The steering of a driverless-or-ridden floor machine needs its first gear, on an upright 20 mm shaft. It drives an idler with 36 teeth, module 2, 20° pressure angle and 16 mm face width, at a centre distance of 59 mm. Counting from the idler's lower face, the shaft ends 3 mm below it and the frame's floor plate begins 43 mm above. A person hauling on the steering wheel at its end stop can put 64 Nm into the shaft, in either direction. The gears are greased but get dusty. Yearly need: 400.

The centre distance settles the tooth count: at module 2, 59 mm is half of 2 × (36 + z), so z = 23. At its 23 mm pitch radius, 64 Nm makes 2.8 kN. Over the 16 mm that mesh, with a form factor of 0.33, the tooth root sees about 260 MPa. That calls for C45 rather than mild steel.

The teeth are 20 mm long and overlap the idler by 3 mm below and 1 mm above, so its height needn't be exact. They are thinned by 0.1 mm for backlash.

Above them a 36 mm hub takes a 6 mm cross pin, clear of the teeth. The hub is smaller than the 41 mm root circle, so the hob can run out over it. It ends 6 mm below the floor plate. The blank is turned and bored in one holding, then hobbed, drilled and blackened.

The model, in build123d:

```python
"""Pinion. z = 0 is its lower face, level with the shaft's end and 3 mm below the idler's lower face."""

import math
from build123d import *

STEER_Y = -705  # the steering axis
MODULE, CROWN_TEETH, IDLER_TEETH, PINION_TEETH, CROWN_W, BACKLASH = 2, 92, 36, 23, 16, 0.1  # through the idler the 92-tooth crown gear turns the way this pinion does
SHAFT_Y = STEER_Y + 125
SHAFT_D = 20
PINION_PIN = 30
YOKE_D = 36
ADD, CUT, KEEP = Mode.ADD, Mode.SUBTRACT, Mode.INTERSECT
X = Vector(1, 0, 0)
Z = Vector(0, 0, 1)


def sin(degrees):
    return math.sin(math.radians(degrees))


def cos(degrees):
    return math.cos(math.radians(degrees))


def level(z):
    return Plane.XY.offset(z)


def outline(*corners, inset=0):
    """A face through corners (u, v) or (u, v, radius). With inset, every side and round moves in by so much."""
    points = [Vector(c[0], c[1]) for c in corners]
    turn = math.copysign(1, sum(a.cross(b).Z for a, b in zip(points, points[1:] + points[:1])))
    runs = []
    for k, corner in enumerate(corners):
        a, b = (points[k] - points[k - 1]).normalized(), (points[(k + 1) % len(points)] - points[k]).normalized()
        at = points[k] + Z.cross(a + b) * (turn * inset / (1 + a.dot(b)))
        radius = corner[2] - inset * turn * math.copysign(1, a.cross(b).Z) if any(corner[2:]) else 0
        half = math.radians(a.get_angle(b)) / 2
        crown = at + (b - a).normalized() * radius * (1 / math.cos(half) - 1)
        runs.append([at - a * radius * math.tan(half), crown, at + b * radius * math.tan(half)] if radius > 0 else [at])
    edges = []
    for run, after in zip(runs, runs[1:] + runs[:1]):
        edges += [Edge.make_three_point_arc(*run)] if len(run) > 1 else []
        edges += [Edge.make_line(run[-1], after[0])] if (run[-1] - after[0]).length > 1e-6 else []
    return Face(Wire(edges))


def disc(d, u=0, v=0):
    return Face(Wire.make_circle(d / 2, Plane((u, v, 0))))


def prism(plane, face, length):
    return Solid.extrude(plane * face, plane.z_dir * length)


def pad(plane, face, length, mode=ADD):
    """Extrudes a face from its sketch plane."""
    extrude(plane * face, length, dir=plane.z_dir, mode=mode)


def turned(*profile, mode=ADD):
    """Revolves an (r, z) profile about z."""
    revolve(Plane.XZ * outline(*profile), Axis.Z, mode=mode)


def facing(at, way, across=None):
    """The place of a part whose +z points along way."""
    return Plane(at, z_dir=way, x_dir=across).location


def bore(places, d, depth):
    """Drills along -z of each place."""
    add([place * prism(level(2), disc(d), -depth - 2) for place in places], mode=CUT)


def teeth(module, count, thinned):
    """An involute spur gear's outline at 20 degrees, with a tooth on +x."""
    pitch = module * count / 2
    base, root, tip = pitch * cos(20), pitch - 1.25 * module, pitch + module
    involute = lambda r: math.degrees(math.tan(a := math.acos(min(base / r, 1))) - a)
    half = lambda r: 90 / count - math.degrees(thinned / 2 / pitch) + involute(pitch) - involute(r)
    polar = lambda r, angle: Vector(r * cos(angle), r * sin(angle))
    start, edges = max(base, root), []
    for k in range(count):
        a, b = 360 * k / count, 360 * (k + 1) / count
        rise, fall = ([polar(r, a + s * half(r)) for r in (start, (start + tip) / 2, tip)] for s in (-1, 1))
        foot, next_foot = polar(root, a + half(start)), polar(root, b - half(start))
        edges += [Edge.make_three_point_arc(*rise), Edge.make_line(rise[2], fall[2]), Edge.make_three_point_arc(*fall[::-1]), Edge.make_line(foot, next_foot)]
        edges += [Edge.make_line(fall[0], foot), Edge.make_line(next_foot, polar(start, b - half(start)))] if start > root else []
    return Face(Wire(edges))


def idler_centre():
    a, b, c = MODULE * (CROWN_TEETH + IDLER_TEETH) / 2, MODULE * (IDLER_TEETH + PINION_TEETH) / 2, SHAFT_Y - STEER_Y
    y = (a**2 - b**2 + c**2) / (2 * c)
    return math.sqrt(a**2 - y**2), STEER_Y + y


def meshed(turn, a, count, b, other):
    """How far the gear at b stands turned, to mesh with the one at a."""
    line = math.degrees(math.atan2(b[1] - a[1], b[0] - a[0]))
    return (line + 180 - (180 - (line - turn) * count) / other) % (360 / other)


IDLER_AT = idler_centre()
IDLER_TURN = meshed(0, (0, STEER_Y), CROWN_TEETH, IDLER_AT, IDLER_TEETH)
PINION_TURN = meshed(IDLER_TURN, IDLER_AT, IDLER_TEETH, (0, SHAFT_Y), PINION_TEETH)
PINION = [(MODULE * (PINION_TEETH + 2) / 2, 0), (MODULE * (PINION_TEETH + 2) / 2, CROWN_W + 4), (YOKE_D / 2, CROWN_W + 4), (YOKE_D / 2, 39), (YOKE_D / 2 - 1, 40)]
PINION_HOLE = Rot(0, 0, -PINION_TURN) * facing((YOKE_D / 2, 0, PINION_PIN), X)

with BuildPart() as part:
    turned((SHAFT_D / 2, 0), *PINION, (SHAFT_D / 2, PINION[-1][1]))
    pad(level(0), teeth(MODULE, PINION_TEETH, BACKLASH), 40, KEEP)
    bore([PINION_HOLE], 6, YOKE_D)

result = part.part
```
